- Seals the removable front pane of a low-oxygen cabinet against its frame. The pane comes off a few times a year.
- Datum: centre of the frame's opening, in mm.
- Opening 1066 × 540; pane 1148 × 616; both faces flat.
- 24 M6 studs pass through the joint at 138 × 145 pitch, in a rectangle 1104 × 580.
- On each stud a lock nut, 10 across flats and 3 high, lies on the frame. The pane is tightened down onto these nuts, so the closed gap is always 3.
- Pressure inside reaches 1 kPa at worst, 576 N on the pane. The seal's own push must exceed that and still suit knobs turned by hand.
- 37 °C, 60% humidity; detergent or dilute bleach at the edges.
- Quantity: 80 a year.

The nuts fix the gap at 3 mm, so the free thickness decides the squeeze. A 4 mm sheet is pressed by 25%, however hard anyone tightens.

The material is closed-cell EPDM sponge, soft enough for hand knobs and untroubled by damp. At about 25 kPa, still to be tested, the gasket's 115,000 mm² push back with 2.9 kN. That is 120 N a stud, and five times the 576 N of the worst pressure.

It is cut in one piece, so there are no corner joints to leak. The band is 37 mm wide at the sides and 34 at top and bottom, and stops 2 mm short of both the opening and the pane's edge.

The stud holes are 12 mm, because the nuts measure 11.5 across their corners and have to lie on the frame, not on sponge. Inside the holes at least 11 mm of unbroken sponge runs all the way round, and that is the seal. An adhesive back keeps the gasket on the frame when the pane is off.

The part in CadQuery (millimetres):

```python
"""Front gasket."""

import cadquery as cq

PANE = (1148, 616)
OPENING = (1066, 540)
GASKET_T = 4
KNOB_PITCH = (138, 145)
KNOBS = [(i * KNOB_PITCH[0], j * KNOB_PITCH[1]) for j in range(2, -3, -1) for i in range(-4, 5) if abs(i) == 4 or abs(j) == 2]

outside = [s - 4 for s in PANE]
inside = [s + 4 for s in OPENING]
thickness = GASKET_T
radii = (10, 8)
studs = KNOBS
stud_d = 12

opening = cq.Workplane("XY").rect(*inside).extrude(thickness).edges("|Z").fillet(radii[1])

frame = (
    cq.Workplane("XY")
    .rect(*outside)
    .extrude(thickness)
    .edges("|Z")
    .fillet(radii[0])
    .cut(opening)
    .faces(">Z")
    .workplane(origin=(0, 0, thickness))
    .pushPoints(studs)
    .hole(stud_d)
)

result = frame
```
